- One disc of a wheel pair that guides a rubber track at its rear end or carries its top run. The pair straddles the track's guide lugs.
- Distances are from the track's middle plane.
- The band's inner face runs 65 mm from the axle. Guide lugs stand 20 mm high and reach out to 24.
- A sealed bearing, 20 x 47 x 20.6, lies between 35.4 and 56. It goes in from the outer side and must be held both ways.
- A fixed plate starts at 70.
- Worst load: 3.8 kN radially, with a stone caught in the track; side thrust in every turn.
- Mud must fall out, not pack. The bearing is changed in the operator's workshop.
- 2,400 a year.

At 2,400 a year a die pays for itself, and a casting gives spokes and rim in one piece where turning from bar would cut most of the metal away. The alloy is A380.

The disc is 130 mm across and 32 wide, from 30 to 62. That leaves 6 mm to the guide lugs and 8 to the plate. Rim, web and hub have walls of about 4 mm, so that they cool evenly, and the rim has 1 degree of draft. Five windows let mud out. If one spoke took the whole 3.8 kN, its web of 11 x 4 mm would see 86 MPa; a rib behind each spoke lowers that and stiffens the disc against side thrust.

Only the hub is machined. The bearing is pressed into a seat 0.028 mm under its 47 mm, against a lip on the inner side. A circlip in a 49.5 mm groove holds it from outside, so a mechanic can change it with pliers and a press.

The model, in CadQuery:

```python
"""Idler wheel."""

import math
import cadquery as cq

IDLER_D = 130
WHEEL_W = 32
WHEEL_U = 62
WHEEL_WALL, RIM_FACE, SPOKES, SPOKE_W, WHEEL_DISH, WHEEL_DRAFT = 4, 9, 5, 11, 6, 1
WHEEL_BEARING, WHEEL_PRESS = (20, 47, 20.6), 0.028  # 3204-2RS: two rows at an angle, which take the side thrust of a skid turn
WHEEL_CLIP, HUB_NOSE = (49.5, 1.75, 4.4), 5  # DIN 472, 47: groove, thickness, width
NUT_U = 56
BEARING_U = NUT_U - WHEEL_BEARING[2]


def tan(angle):
    return math.tan(math.radians(angle))


def rounded(corners):
    """A sketch through corners (u, v) or (u, v, radius)."""
    sketch = cq.Sketch().polygon([c[:2] for c in [*corners, corners[0]]])
    for u, v, radius in [c for c in corners if len(c) > 2]:
        sketch = sketch.reset().vertices(cq.selectors.NearestToPointSelector((u, v, 0))).fillet(radius)
    return sketch.reset()


def wheel_sizes(d):
    """Rim radius, hub radius, the bearing's two faces and the hub's inner end; the rim's outer face is z = 0."""
    back = BEARING_U - WHEEL_U
    return d / 2, WHEEL_BEARING[1] / 2 + WHEEL_WALL, back + WHEEL_BEARING[2], back, back - 3


def wheel_windows(d):
    rim, hub, *_ = wheel_sizes(d)
    windows = (
        cq.Sketch()
        .circle(rim - RIM_FACE - 0.4)
        .circle(hub + 3, mode="s")
        .parray(rim / 2, 0, 360, SPOKES)
        .rect(rim, SPOKE_W + 0.8, mode="s")
        .reset()
        .vertices()
        .fillet(4)
        .reset()
    )
    return (
        cq.Workplane("XY", origin=(0, 0, -WHEEL_DISH - WHEEL_WALL - 1))
        .placeSketch(windows)
        .extrude(WHEEL_DISH + WHEEL_WALL + 2, taper=-2)
    )


def wheel_bore():
    """The lip that the bearing stops on, its tight seat, and the groove for its circlip."""
    _, _, front, back, end = wheel_sizes(0)
    seat, groove, clip, nose = WHEEL_BEARING[1] - WHEEL_PRESS, WHEEL_CLIP[0], front + WHEEL_CLIP[1] + 0.1, front + HUB_NOSE
    return [(seat - 6, end), (seat - 6, back), (seat, back), (seat, front), (groove, front), (groove, clip), (seat, clip), (seat, nose - 0.7), (seat + 1, nose)]


d = IDLER_D

rim, hub, front, back, end = wheel_sizes(d)
wall, lean = WHEEL_WALL, tan(WHEEL_DRAFT)
drop = (WHEEL_W - wall) * lean
section = [(rim - 1, 0), (rim, -1.5), (rim, -wall), (rim - drop, -WHEEL_W), (rim - wall + drop, -WHEEL_W), (rim - wall, -wall, 2), (rim - RIM_FACE, -wall),
           (hub, -WHEEL_DISH - wall, 2), (hub - 0.5, end), *[(v / 2, z) for v, z in wheel_bore()], (hub - 0.2, front + HUB_NOSE), (hub, front, 1), (rim - RIM_FACE, 0)]


def rib_root(edge):
    """Whether an edge is where a rib's side meets the wheel."""
    c = edge.Center()
    beside_rib = abs(math.sin(SPOKES * math.atan2(c.y, c.x) / 2)) < 0.3
    return beside_rib and math.hypot(c.x, c.y) > hub - 2 and edge.BoundingBox().zmax > end + 1.5


wheel = (
    cq.Workplane("XZ")
    .placeSketch(rounded(section))
    .revolve(360, (0, 0, 0), (0, 1, 0))
    .rotate((0, 0, 0), (0, 0, 1), 180 / SPOKES)
)

rib_side = (
    cq.Workplane("XZ")
    .polyline([(hub - 2, -WHEEL_DISH - 2), (hub - 2, end), (rim - 2, end), (rim - 2, -2), (rim - RIM_FACE, -2)])
    .close()
    .extrude(wall, both=True)
)
rib = (
    cq.Workplane("YZ")
    .polyline([(-2, -2), (-1.4, end + 1), (1.4, end + 1), (2, -2)])
    .close()
    .extrude(rim)
    .intersect(rib_side)
)
for i in range(SPOKES):
    wheel = wheel.union(rib.rotate((0, 0, 0), (0, 0, 1), i * 360 / SPOKES))

result = wheel.edges().filter(rib_root).fillet(1).cut(wheel_windows(d))
```
